High on a driverless truck's sensor pole, a depth camera looks forward and about 20° down, at an angle set during commissioning. It weighs 230 g, is 100 mm wide, 44 deep and 38 high, and has an M5 thread in the middle of each end. This part carries it on the front wall of a sheet-steel box. Taking the foot of that wall, at its middle, as the datum, the camera's axis must lie 105 mm ahead and 100 mm up, clear of a warning lamp below that stands up to 83 mm out. The wall has M4 nuts 30 mm either side of the middle, at 88 and 124 mm height, and a 12 mm cable hole at 106 mm. It may be knocked with 100 N. We build 300 yearly.

Threads in the camera's ends suggest holding it between two arms, so that slackening two screws lets it tilt. The bracket is therefore a U: a web on the wall and an arm at each end of the camera, 100 mm apart inside.

One blank of 2 mm S355 sheet, laser cut and bent twice, needs no tool and no weld. Stood on edge, the arms are stiff against a knock from above: 100 N × 105 mm shared by two sections about 60 mm deep gives roughly 4 MPa.

The arms start 66 mm deep at the web, where the moment is greatest, and taper to 34 mm round the 5.5 mm pivot holes. Their lower edge steps up on the way out, which leaves the lamp below its room. Four 4.5 mm holes match the wall's nuts. A 12 mm hole lines up with the wall's, so one grommet lines both sheets.

CAD program (OpenSCAD, mm):

```openscad
// Camera bracket.

$fn = 96;
eps = 0.01;

SIDES = [-1, 1];

BOX = [135, 170, 146];
BOX_T = 2;
GROMMET_HOLE = 12;
CAMERA_AT = [-105, 100];
CAMERA_W = 100;
CAMERA_SCREWS = four(60, 36, [0, 106]);
HEAD_LEAD = CAMERA_AT[1] + 6;  // height of the cable hole behind the camera

function four(w, h, centre = [0, 0]) =
    [for (a = SIDES, b = SIDES) centre + [a * w / 2, b * h / 2]];

function unit(v) = v / norm(v);

// The arc of radius r that rounds corner p between its neighbours a and b.
function arc(a, p, b, r) =
    let (
        u = unit(a - p),
        v = unit(b - p),
        half = acos(u * v) / 2,
        centre = p + unit(u + v) * r / sin(half),
        start = p + u * r / tan(half) - centre,
        from = atan2(start[1], start[0]),
        sweep = sign(cross(p - a, b - p)) * (180 - 2 * half),
        steps = ceil($fn * abs(sweep) / 360)
    )
    [for (i = [0 : steps])
        let (angle = from + sweep * i / steps)
        centre + r * [cos(angle), sin(angle)]];

// A face through corners [x, y]; a third number rounds that corner.
module outline(corners) {
    n = len(corners);
    points = [for (c = corners) [c[0], c[1]]];
    polygon([
        for (k = [0 : n - 1])
            each len(corners[k]) > 2
                ? arc(points[(k + n - 1) % n], points[k], points[(k + 1) % n], corners[k][2])
                : [points[k]]
    ]);
}

// A U of sheet on the head's front wall, whose arms have the side view given as a child.
module bracket(width, pivot, screws, lead) {
    half = width / 2 + BOX_T;
    inner = width / 2;
    difference() {
        intersection() {
            linear_extrude(BOX[2])
                outline([
                    [half, -140], [half, 0, 2 * BOX_T],
                    [-half, 0, 2 * BOX_T], [-half, -140],
                    [-inner, -140], [-inner, -BOX_T, BOX_T],
                    [inner, -BOX_T, BOX_T], [inner, -140]
                ]);
            translate([-half - eps, 0, 0])
                rotate([90, 0, 90])
                    linear_extrude(2 * (half + eps))
                        children();
        }
        translate([-half - eps, pivot[0], pivot[1]])
            rotate([0, 90, 0])
                cylinder(d = 5.5, h = 2 * (half + eps));
        for (s = screws)
            wall_hole(4.5, s);
        wall_hole(GROMMET_HOLE, [0, lead]);
    }
}

// A hole through the sheet on the head's wall, at [x, z].
module wall_hole(d, at) {
    translate([at[0], eps, at[1]])
        rotate([90, 0, 0])
            cylinder(d = d, h = BOX_T + 2 * eps);
}

y = CAMERA_AT[0];
z = CAMERA_AT[1];

bracket(CAMERA_W, CAMERA_AT, CAMERA_SCREWS, HEAD_LEAD)
    outline([
        [eps, 72], [eps, 138], [-20, 138],
        [y - 9, z + 18, 8], [y - 9, z - 16, 8],
        [-55, z - 16, 20], [-20, 72]
    ]);
```
